This frame moves a microscope lens: it turns the 43 µm growth of two piezo stacks (10 mm square, 36 long, side by side) into 400 µm of straight vertical travel, ten million times in room air; 300 a year. In mm from the optical axis (x, y) and underside (z), a carrier with the 500 g lens bolts to face x = 22 by M2.5 screws at (y, z) = (−37.1, 25.8), (−37.1, 6.2), (−29, 16) and Ø2.5 dowels at (−35.5, 2.1), (−34, 29.2), its Ø2.5 stop pin entering at (−17, 16.5) to allow ±0.3; a fixed bracket takes face y = 18 by M3 screws at x = 26.05 and 42.05, z = 5.5, 17.5, 28.5. The stacks' near end stands on a hinged seat pivoting at (−31.15, 7.6), backed at y = −34, and a spring 14.4 across and 11.2 long lifts the moving end with 226 N.

Face y = 18 also takes, at x = 34.05, a Ø3 pilot at z = 6.3 that sets the bracket's height, and the cable through a Ø4 hole at z = 19.3. Two M4 set screws at x = 31.55 and 36.55, z = 8.5 enter from y = −40 to jack the seat while its shim goes in. For the position sensor, a tongue of the carrier, 10 wide and from z = 21.4 to 24.8, reaches in at y = 0, below an electrode glued under a shelf at z = 27.38. A back cover lies on x = 46.2, with an M2 screw at (y, z) = (−8, 25.5); an earth tag sits on x = 43.4, with an M2 screw at (15, 23); a top cover 0.5 thick lies on the fixed end at z = 32.

The motion must be straight and free of play, so fixed end, moving end and two parallel arms are one piece of 17-4PH. It is milled and tapped soft, aged, then wire cut, which lets every flexing outline run straight through.

The far pivot sits 3.4 mm above the seat's pivot, 42.8 mm away. This shallow toggle multiplies stack growth by 42.9 / 3.4 = 12.6 before elastic losses; the target needs 9.3.

The spring puts 226 × 12.6 = 2.85 kN on the strut, and the lower arm carries most of the reaction. Its hinges are therefore 0.46 mm thick and the upper ones 0.28 mm, all with R0.5 roots. Each near hinge lies slightly below its far one, to cancel the arm's stretch.

A finger from the fixed end reaches under the spring and a beak from the moving end over it. The stop pin's hole is Ø3.1, which gives the ±0.3 mm.

The part in build123d (millimetres):

```python
"""Body."""

from math import atan, cos, sin, tan
from build123d import *

HEIGHT = 32.5
NEAR = -40
FRONT = 22
BACK = 46.2
BODY_END, MID_X = 18, 34.05
GAP = 0.5
RELIEF = 0.3
STROKE = 0.3
CARRIER_TOP = 24.8
OUT_WALL, ARM_Y, FIXED_WALL = -34, -32, 12.5
COVER_T = 0.5
COVER_LIP = 0.8
COVER_LIFT = 0.6
BODY_TOP = HEIGHT - COVER_T
BED_Z = BODY_TOP - COVER_LIFT
HINGE_L, SLIT, ROOT_R, WIRE_R = 2.5, 0.4, 0.5, 0.15
LOWER_ARM = (2.4, 0.46, 1, 1.4)  # z of its inner face; thickness of its hinges, and z of the near and far one
UPPER_ARM = (29.6, 0.28, 30.4, 30.55)
STACK_W = 10
STACK_L = 36
NECK_Z, RISE, NECK_T, NECK_L, SHOE_EDGE = 7.6, 3.4, 0.46, 1.7, 2.3
NECK_Y, PIVOT_Y, PIVOT_Z = ARM_Y + NECK_L / 2, FIXED_WALL - NECK_L / 2, NECK_Z + RISE
SLOPE = atan(RISE / (PIVOT_Y - NECK_Y))
STRUT_L = RISE / sin(SLOPE)
SET_Z = 8.5
SET_PITCH = 5
SET_L = 6
FOOT_LOW = 3.6
FOOT_TOP = 13
FOOT_PLAY = 0.1
SPRING_Y = -18.8
SPRING_Z = 16.2
SPRING_L = 11.2
SPRING_D = 14.4
NOSE_END, NOSE_TOP, RIB_X, RIB_TOP = -26.8, 18.2, 26.5, 19.2
BEAK_END, BEAK_LIP, BEAK_ROOT, BLOCK_Y, BLOCK_TOP = -11, 0.5, 25.5, -10.5, 29.1
POCKET_R, POCKET_X, POCKET_LOW, CHANNEL_Y = 3, 31, 17.2, 4  # the wiring's room, open to the back
LEDGE_W = 1.5
TONGUE_W = 10
TONGUE_LOW = 21.4
PLATE_T = 1
SENSOR_GAP = 0.5
BOND = 0.04
SHELF_Z = CARRIER_TOP + 2 * (BOND + PLATE_T) + SENSOR_GAP
PIN_D = 2.5
PIN_L = 6
PIN_OUT = 1.8
STOP_OUT = 2.5
REAM_ROOM = 0.8
STOP_MOUTH = (-17, 16)  # y, z
STOP, DOWELS = (STOP_MOUTH[0], 16.5), [(-35.5, 2.1), (-34, 29.2)]  # y, z
PLUG_Z = 6.3
PILOT_D = 3
PILOT_L = 2
CARRIER_SCREWS = [(-37.1, 25.8), (-37.1, 6.2), (-29, 16)]  # y, z
BRACKET_SCREWS = [(MID_X + dx, z) for dx in (-8, 8) for z in (5.5, 17.5, 28.5)]  # x, z
COVER_SCREWS = [(-8, 25.5), (21.5, 11.5), (21.5, 23)]  # y, z: one in the body, two in the bracket
M2_DEEP = 5
M2_5_DEEP = 5.5
M3_DEEP = 6.5
EARTH_X, EARTH_Y, EARTH_Z, EARTH_SLOT = 43.4, 15, 23, 5
CABLE_Z = HEIGHT - 13.2
CABLE_HOLE = 4
SET_SCREWS = [(MID_X + side * SET_PITCH / 2, SET_Z) for side in (-1, 1)]


def strut(along, across, *radius):
    """A place on the strut, from its middle, as (y, z)."""
    return ((NECK_Y + PIVOT_Y) / 2 + along * cos(SLOPE) - across * sin(SLOPE),
            NECK_Z + RISE / 2 + along * sin(SLOPE) + across * cos(SLOPE), *radius)


def over_strut(y, gap=SLIT):
    return y, NECK_Z + (y - NECK_Y) * tan(SLOPE) + STACK_W / 2 + gap


def shoe(end):
    """The strut's near (-1) or far (1) shoe on its neck, from the neck's lower root round to its upper one."""
    def side(way):
        neck, edge = way * NECK_T / 2, way * STACK_W / 2
        root = end * (FIXED_WALL - ARM_Y) / 2 / cos(SLOPE) + neck * tan(SLOPE)
        return [strut(root, neck, ROOT_R), strut(end * (STRUT_L - NECK_L) / 2, neck, ROOT_R),
                strut(end * (STACK_L / 2 + SHOE_EDGE), edge), strut(end * (STACK_L / 2 + BOND), edge)]
    return side(-1) + side(1)[::-1]


def notches(arm, way, to):
    """The near and far notch that thin an arm to its hinges from above (1) or below (-1), each open at z = to."""
    _, t, *heights = arm
    return [[(y, to), (y, z + way * t / 2, ROOT_R), (y + HINGE_L, z + way * t / 2, ROOT_R), (y + HINGE_L, to)]
            for y, z in zip((ARM_Y, FIXED_WALL - HINGE_L), heights)]


def arm_side(arm, way):
    return sum(notches(arm, way, arm[0]), [])[1:-1]


def wire_cut(corners):
    """Corners (y, z, radius); those that name no radius get the wire's."""
    return [(*corner, WIRE_R)[:3] for corner in corners]


SPRING_TOP, GROOVE = SPRING_Z + SPRING_L, [SPRING_Y + side * (SPRING_D / 2 + WIRE_R) for side in (-1, 1)]
DRIVE_ROOM = [
    *arm_side(LOWER_ARM, 1), *shoe(1), over_strut(FIXED_WALL),
    over_strut(NOSE_END + GAP, SLIT + STROKE), (NOSE_END + GAP, RIB_TOP), (BLOCK_Y, RIB_TOP, ROOT_R),  # finger
    (BLOCK_Y, BLOCK_TOP), (FIXED_WALL, BLOCK_TOP), *arm_side(UPPER_ARM, -1)[::-1],
    (ARM_Y, BLOCK_TOP), (BEAK_END, BLOCK_TOP), (BEAK_END, SPRING_TOP - BEAK_LIP), (GROOVE[1], SPRING_TOP - BEAK_LIP),  # beak
    (GROOVE[1], SPRING_TOP), (GROOVE[0], SPRING_TOP), (GROOVE[0], SPRING_TOP - BEAK_LIP), (OUT_WALL, BEAK_ROOT, 2),
    (ARM_Y, NOSE_TOP, 2), (NOSE_END, NOSE_TOP), over_strut(NOSE_END), (ARM_Y, FOOT_TOP + FOOT_PLAY),  # nose
    (OUT_WALL, FOOT_TOP + FOOT_PLAY), (OUT_WALL, FOOT_LOW), (ARM_Y, FOOT_LOW)]
SENSOR_ROOM = [(side * (TONGUE_W / 2 + GAP), z) for side, z in
               ((-1, TONGUE_LOW - GAP), (1, TONGUE_LOW - GAP), (1, SHELF_Z), (-1, SHELF_Z))]
WINDOWS = [wire_cut(outline) for outline in
           (DRIVE_ROOM, SENSOR_ROOM, *notches(LOWER_ARM, -1, -1), *notches(UPPER_ARM, 1, HEIGHT + 1))]
COVER_BED = [(NEAR + COVER_LIP, HEIGHT + 1), (NEAR + COVER_LIP, BED_Z), (FIXED_WALL, BED_Z), (FIXED_WALL, BODY_TOP),
             (BODY_END + 1, BODY_TOP), (BODY_END + 1, HEIGHT + 1)]
POCKETS = [(RIB_X, (ARM_Y, GROOVE[1] + POCKET_R), (SPRING_Z, SPRING_Z + 7)),
           (POCKET_X, (-TONGUE_W / 2 - GAP, FIXED_WALL), (POCKET_LOW, SHELF_Z - RELIEF)),
           (POCKET_X, (CHANNEL_Y - 3.5, CHANNEL_Y + 3.5), (PIVOT_Z, TONGUE_LOW))]
TO_FAR = (-90, 0, 0)
TO_NEAR = (90, 0, 0)
TO_FRONT = (0, -90, 0)
TO_BACK = (0, 90, 0)


def block(xs, ys, zs):
    """A box between two x, two y and two z."""
    size = [b - a for a, b in (xs, ys, zs)]
    return Solid.make_box(*size, Plane((xs[0], ys[0], zs[0])))


def outline(corners):
    """A face from corners with their radii."""
    with BuildSketch() as sketch:
        with BuildLine():
            FilletPolyline([c[:2] for c in corners], radius=[c[2] for c in corners], close=True)
        make_face()
    return sketch.sketch


with BuildPart() as part:
    add(block((FRONT + RELIEF, BACK - RELIEF), (NEAR, BODY_END), (0, HEIGHT)))
    add(block((FRONT, BACK), (FIXED_WALL, BODY_END), (0, HEIGHT)))
    add(block((MID_X, BACK), (BLOCK_Y, BODY_END), (POCKET_LOW, HEIGHT)))  # bed of the back cover
    add(block((FRONT, MID_X), (NEAR, ARM_Y), (0, HEIGHT)))  # pad for the carrier
    add(block((FRONT, MID_X), (NEAR, NOSE_END), (FOOT_LOW, HEIGHT)))
    for x in (FRONT, BACK):  # room for ledges of the bracket and the back cover, which carry the top cover
        add(block((x - LEDGE_W - RELIEF, x + LEDGE_W + RELIEF), (ARM_Y, FIXED_WALL), (BLOCK_TOP, HEIGHT)), mode=Mode.SUBTRACT)
    for x, ys, zs in POCKETS:
        with BuildSketch(Plane.YZ.offset(x)), Locations((ys[0], zs[0])):
            RectangleRounded(ys[1] - ys[0], zs[1] - zs[0], POCKET_R, align=Align.MIN)
        extrude(amount=BACK - x, mode=Mode.SUBTRACT)
    for places, d, depth in ((CARRIER_SCREWS, 2.5, M2_5_DEEP), (DOWELS, PIN_D, PIN_L - PIN_OUT + REAM_ROOM),
                             ([STOP], PIN_D + 2 * STROKE, STOP_OUT + REAM_ROOM)):
        with Locations(*[Location((FRONT, y, z), TO_FRONT) for y, z in places]):
            Hole(d / 2, depth)
    add(block((EARTH_X, BACK), (FIXED_WALL - 1, BODY_END), (EARTH_Z - EARTH_SLOT / 2, EARTH_Z + EARTH_SLOT / 2)),
        mode=Mode.SUBTRACT)
    with Locations(Location((EARTH_X, EARTH_Y, EARTH_Z), TO_BACK), Location((BACK, *COVER_SCREWS[0]), TO_BACK)):
        Hole(2 / 2, M2_DEEP)
    with Locations(*[Location((x, BODY_END, z), TO_FAR) for x, z in BRACKET_SCREWS]):
        Hole(3 / 2, M3_DEEP)
    with Locations(*[Location((x, NEAR, z), TO_NEAR) for x, z in SET_SCREWS]):
        Hole(4 / 2, SET_L + 1)
    for z, d, depth in ((PLUG_Z, PILOT_D, PILOT_L + REAM_ROOM), (CABLE_Z, CABLE_HOLE, M3_DEEP + POCKET_R)):
        with Locations(Location((MID_X, BODY_END, z), TO_FAR)):
            Hole(d / 2, depth)
    with BuildSketch(Plane.YZ):
        add([outline(window) for window in WINDOWS])
        Polygon(*COVER_BED, align=None)
    extrude(amount=BACK, dir=(1, 0, 0), mode=Mode.SUBTRACT)

result = part.part
```
